We need six nose skins a year for the 900 mm wide centre section of a slow aircraft. Seen from the side, with x forward of the wing's leading edge and y up, the skin starts on a stringer at x 327, y -34. It rounds a 38 mm radius to the upright face at x 335, turns a 12 mm radius at the chin and ends on a sill at x 272, y -85. It bonds to ribs about 128 mm apart. An 8 mm probe rod passes the upright face at y -63, 199 mm left of the centreline, with two thin leads 13 mm further left. Seven equipment bays at 128 mm pitch, the middle one on the centreline, each need about 600 mm² of air inlet in the chin. The air load is 140 Pa; handling knocks are worse.

The surface curves one way only, so a flat sheet can make it and no mould is needed. I laser-cut 0.2 mm polycarbonate with all its holes and roll it hot to the section. At the 12 mm chin a cold bend would strain it by 0.1 / 12 = 0.8% and pull on the glue for good; hot rolling removes that.

Polycarbonate springs back from knocks, and the shell weighs little: about 107 mm developed x 900 x 0.2 mm is 23 g.

Each bay gets three 16 mm inlets at 30 mm pitch, 603 mm² in all. They sit at x 310 on the straight part of the chin, clear of both bends. The probe hole is 10 mm, 1 mm clear all round the rod, and just fits the 12 mm flat of the upright face. The leads have their own 9 mm hole, with 3.5 mm of sheet left between the two.

CAD program (FreeCAD, mm):

```python
"""Centre nose shell."""

import math

import FreeCAD as App
import Part
from FreeCAD import Vector

WING_Z = 510  # leading edge over the ground, at the root
INCIDENCE = 7
MODULE = 900  # span of a solar module, and of the centre section
BELLY_Y = -85
COVE_X = -674  # rear edge of the centre section
CENTRE_FRONT = [(-60, 55, 900), (95, 52, 900), (240, 32, 180), (335, -38, 38), (335, -80, 12), (290, BELLY_Y, 120), (-350, BELLY_Y, 1500), (COVE_X, -64, 0)]
SHELL_T = 0.2
CENTRE_NOSE_SEAM = 272  # x of the nose shell's lower edge
LEAD_HOLE = 8
INLET_X, INLET_D, INLET_PITCH = 310, 16, 30  # three air inlets in the chin of each bay; the air leaves at the rear edge of the centre section
CENTRE_RIB_T = 2
CENTRE_RIBS = (64, 192, 320)
ROD_D = 8
PROBE_Z = 488
PROBE_SOCKET_W = 12
PROBE_LEADS = 13
PROBE_OUT = -(CENTRE_RIBS[1] + CENTRE_RIB_T / 2 + PROBE_SOCKET_W / 2)
CENTRE_BROW = 327  # x of the nose shell's upper edge

WING = App.Placement(Vector(0, 0, WING_Z), App.Rotation(Vector(1, 0, 0), 90) * App.Rotation(Vector(0, 0, 1), INCIDENCE))
BAYS = [2 * i * CENTRE_RIBS[0] for i in range(-3, 4)]
PROBE_HOLE = WING.inverse().multVec(Vector(CENTRE_FRONT[3][0] + 5, -PROBE_OUT, PROBE_Z))


def rounding(k):
    """The arc at a corner: its centre, its radius and the outward normals at its two ends."""
    before, corner, after = [Vector(x, y, 0) for x, y, _ in CENTRE_FRONT[k - 1:k + 2]]
    radius = CENTRE_FRONT[k][2]
    a, b = [Vector(-way.y, way.x, 0).normalize() for way in (corner - before, after - corner)]
    return corner - (a + b) * (radius / (1 + a.dot(b))), radius, a, b


def outline(arcs, out):
    """The section from the brow to the seam, as edges, with its first and last point."""
    edges, first, here = [], None, None
    for centre, radius, a, b in arcs:
        start, middle, end = [centre + n * (radius + out) for n in (a, (a + b).normalize(), b)]
        if here is None:
            first = start
        else:
            edges.append(Part.LineSegment(here, start).toShape())
        edges.append(Part.Arc(start, middle, end).toShape())
        here = end
    last = Vector(CENTRE_NOSE_SEAM, BELLY_Y - out, 0)
    edges.append(Part.LineSegment(here, last).toShape())
    return edges, first, last


def hole(point, normal, d):
    return Part.makeCylinder(d / 2, 6, point - normal * 3, normal)


brow, lip, chin = [rounding(k) for k in (3, 4, 5)]

# the shell starts part way round the brow
centre, radius, _, brow_end = brow
nx = (CENTRE_BROW - centre.x) / radius
brow = (centre, radius, Vector(nx, math.sqrt(1 - nx ** 2), 0), brow_end)

# The cross-section of the skin
inner, inner_first, inner_last = outline([brow, lip, chin], 0)
outer, outer_first, outer_last = outline([brow, lip, chin], SHELL_T)
band = Part.Face(Part.Wire([
    *inner,
    Part.LineSegment(inner_last, outer_last).toShape(),
    *reversed(outer),
    Part.LineSegment(outer_first, inner_first).toShape(),
]))
sheet = band.translated(Vector(0, 0, -MODULE / 2)).extrude(Vector(0, 0, MODULE))

nose_x = CENTRE_FRONT[3][0]
holes = [
    hole(Vector(nose_x, PROBE_HOLE.y, PROBE_OUT), Vector(1, 0, 0), ROD_D + 2),
    hole(Vector(nose_x, PROBE_HOLE.y, PROBE_OUT - PROBE_LEADS), Vector(1, 0, 0), LEAD_HOLE + 1),
]

# the inlets stand square to the straight of the chin
(x0, y0, _), (x1, y1, _) = CENTRE_FRONT[4:6]
inlet_y = y0 + (y1 - y0) * (INLET_X - x0) / (x1 - x0)
inlets = [hole(Vector(INLET_X, inlet_y, z + i * INLET_PITCH), chin[2], INLET_D) for z in BAYS for i in (-1, 0, 1)]

result = sheet.cut(holes + inlets)
Part.show(result)
```
